The rudder servo of a survey drone must come out through the top hatch together with its seat; this part is that seat. The servo stands upright: body 40.4 × 20 mm, lengthwise, with four ear holes on 49.5 × 10 mm. Its lead, 3 mm thick, leaves the aft end of the body 22.7 mm below the face that the ears rest on. The servo hangs through an opening of 21 × 58.5 mm in a 3 mm floor, centred 607 mm behind the firewall. A beam overhead covers stations 608 to 636, so no tool reaches down there, and a cross frame stands at 643. Cables pull the servo's arm aft with up to 91 N, 16.6 mm above the face that its ears rest on. There are 120 to make each year.

A screwdriver can only reach ahead of the beam, so all four fixing screws sit there, at stations 582 and 600, 24 mm off centre. That is enough, because the cables pull aft and press the rear of the plate onto the floor. With the plate's 6 mm, the tipping moment about the floor is 91 × 22.6 = 2,060 N mm; over 58 mm from the rear edge to the front pair, that is about 35 N on two M3 screws.

The plate is 60 × 66.5 mm, which leaves 19.5 mm of bearing on each side of the floor's opening and nearly 3 mm to the cross frame.

It is laser-cut from 6 mm birch plywood. The servo's 2.9 mm tapping screws then bite through the full 6 mm, in 2.3 mm pilot holes, and their points end in the floor's opening. The cut-out is 0.5 mm larger than the servo's body each way. That alone leaves no way past for the 3 mm lead, and the servo couldn't be lowered into the plate, so the cut-out has a notch in the middle of its aft edge, 4 mm wide and 6 mm deep. The lead goes through first, and has twice its own thickness there to turn down behind the body. The notch ends within the floor's opening and leaves 1.85 mm of wood to each rear pilot hole.

The part in FreeCAD (millimetres):

```python
"""Servo plate. Comes out with the rudder servo on it.

The origin is the middle of the plate, 606.9 behind the firewall; x runs across, y aft and z up.
"""

import FreeCAD as App
import Part
from FreeCAD import Vector

THICK_PLY = 6
PILOT = 2.3  # for a 2.9 tapping screw
M3_CLEAR = 3.4
SERVO_LONG = 40.4
SERVO_WIDE = 20
SERVO_EARS = 54.5
SERVO_HOLES = (49.5, 10)
SERVO_AXIS = 10.1
RUDDER_SERVO_Y = 617
SERVO_PLATE_HALF, PLATE_SCREWS = 30, [(x, y) for x in (24, -24) for y in (582, 600)]  # ahead of the rear beam
LEAD_NOTCH = (4, 6)  # width and depth, for the servo's lead to pass as the servo is lowered in


def corners(wide, long):
    return [(x * wide / 2, y * long / 2) for x in (1, -1) for y in (1, -1)]


def block(wide, long, y=0):
    """A box as thick as the plate, centred on (0, y, 0)."""
    return Part.makeBox(wide, long, THICK_PLY, Vector(-wide / 2, y - long / 2, -THICK_PLY / 2))


def drill(diameter, x, y):
    return Part.makeCylinder(diameter / 2, THICK_PLY + 2, Vector(x, y, -THICK_PLY / 2 - 1))


RUDDER_SERVO_MID = RUDDER_SERVO_Y + SERVO_AXIS - SERVO_LONG / 2

plate = block(2 * SERVO_PLATE_HALF, SERVO_EARS + 12)
plate = plate.makeFillet(4, [e for e in plate.Edges if e.BoundBox.ZLength > THICK_PLY / 2])
for x, y in PLATE_SCREWS:
    plate = plate.cut(drill(M3_CLEAR, x, y - RUDDER_SERVO_MID))
plate = plate.cut(block(SERVO_WIDE + 0.5, SERVO_LONG + 0.5))
# half of it lies in the cut-out
plate = plate.cut(block(LEAD_NOTCH[0], 2 * LEAD_NOTCH[1], (SERVO_LONG + 0.5) / 2))
for x, y in corners(*SERVO_HOLES[::-1]):
    plate = plate.cut(drill(PILOT, x, y))

result = plate.removeSplitter()
Part.show(result)
```
